The windings of a 48 V robot motor connect to a circuit board behind them through upright pins. The pins need a support that reaches inward over the spinning rotor and keeps the leads off it.

Heights are from the stator stack's rear face, angles from one of its slots.

- Stator: bore 63 mm; 18 slot mouths, 1.2 mm wide and 1.2 mm deep. Windings begin at 32.8 mm radius.
- Rotor: 61.8 mm across, up to 2.0 mm high. A magnet on it, 49 mm across, reaches 3.8 mm.
- Three phase pins: collars 3.2 mm across, seated at 4.2 mm; knurled tails 2.45 mm; radius 29.5 mm, at 4°, 12.5° and 21°.
- Thermistor header: 2 × 4 mm base, seated at 3.7 mm; radius 27.6 mm, at -20°.
- The board is pushed onto all pins along the axis.
- It sits against hot windings. 5,000 a year.

An insulator beside hot windings that holds five pins in place: that suits PBT with 30 % glass in a flame-retardant grade, injection moulded.

The part is a 60° segment, long enough for pins and header. Its plate is 1.5 mm thick with its top at 4.2 mm, so it passes 0.7 mm above the rotor. The inner edge, at 25.8 mm radius, stays 1.3 mm clear of the magnet. A 0.9 mm skirt stands on the stator between rotor and windings, 0.9 mm from the rotor, and takes the push of the plugs.

Two tongues, 1.1 mm wide and 3 mm long, drop into slots 40° apart and fix the angle, so the pins meet the board. Glue to the windings then holds the part. The phase holes are 2.4 mm, a press fit for the knurled tails. A pocket 0.5 mm deep keeps the header square.

The part in FreeCAD (millimetres):

```python
"""Lead guard."""

import math

import FreeCAD as App
import Part
from FreeCAD import Vector

CAST_FILLET = 0.8
STATOR_BORE = 63
SLOTS = 18
SLOT_MOUTH = 1.2
GUARD_ID, GUARD_H, GUARD_T, GUARD_SKIRT, GUARD_ARC, GUARD_AT = 51.6, 4.2, 1.5, 0.9, 60, 200
TONGUE_L, TONGUE_PLAY = 3, 0.1
PHASE_R, PHASE_ANGLES = 29.5, (139, 147.5, 156)
CONTACT_TAIL_D = 2.4
NTC_R = 27.6
NTC_ANGLE = 180
NTC_PITCH = 2
NTC_SUNK = 0.5
ORIGIN = Vector(0, 0, 0)
Z = Vector(0, 0, 1)


def polar(radius, angle):
    return radius * math.cos(math.radians(angle)), radius * math.sin(math.radians(angle))


WINDING_INNER_R = STATOR_BORE / 2 + 1.3
GUARD_R = WINDING_INNER_R - 0.1

corner = (GUARD_R - GUARD_SKIRT, GUARD_H - GUARD_T)
fillet_start = Vector(corner[0] - CAST_FILLET, 0, corner[1])
fillet_end = Vector(corner[0], 0, corner[1] - CAST_FILLET)
dx, dz = polar(CAST_FILLET, 45)
fillet_mid = Vector(fillet_start.x + dx, 0, fillet_end.z + dz)
outline = Part.makePolygon([
    fillet_end,
    Vector(corner[0], 0, 0),
    Vector(GUARD_R, 0, 0),
    Vector(GUARD_R, 0, GUARD_H),
    Vector(GUARD_ID / 2, 0, GUARD_H),
    Vector(GUARD_ID / 2, 0, corner[1]),
    fillet_start,
])
fillet = Part.Arc(fillet_start, fillet_mid, fillet_end).toShape()
section = Part.Face(Part.Wire(outline.Edges + [fillet]))
guard = section.rotated(ORIGIN, Z, -GUARD_ARC / 2).revolve(ORIGIN, Z, GUARD_ARC)

tongue_w = SLOT_MOUTH - TONGUE_PLAY
tongue = Part.makeBox(GUARD_SKIRT - TONGUE_PLAY, tongue_w, TONGUE_L, Vector(corner[0], -tongue_w / 2, -TONGUE_L))
tongues = [tongue.rotated(ORIGIN, Z, angle) for angle in (-360 / SLOTS, 360 / SLOTS)]
guard = guard.multiFuse(tongues).removeSplitter()

for a in PHASE_ANGLES:
    x, y = polar(PHASE_R, -a - GUARD_AT)
    guard = guard.cut(Part.makeCylinder(CONTACT_TAIL_D / 2, GUARD_T, Vector(x, y, GUARD_H - GUARD_T)))

ntc_l, ntc_w = NTC_PITCH + TONGUE_PLAY, 2 * NTC_PITCH + TONGUE_PLAY
ntc = Part.makeBox(ntc_l, ntc_w, NTC_SUNK, Vector(NTC_R - ntc_l / 2, -ntc_w / 2, GUARD_H - NTC_SUNK))
guard = guard.cut(ntc.rotated(ORIGIN, Z, -NTC_ANGLE - GUARD_AT))

result = guard
Part.show(result)
```
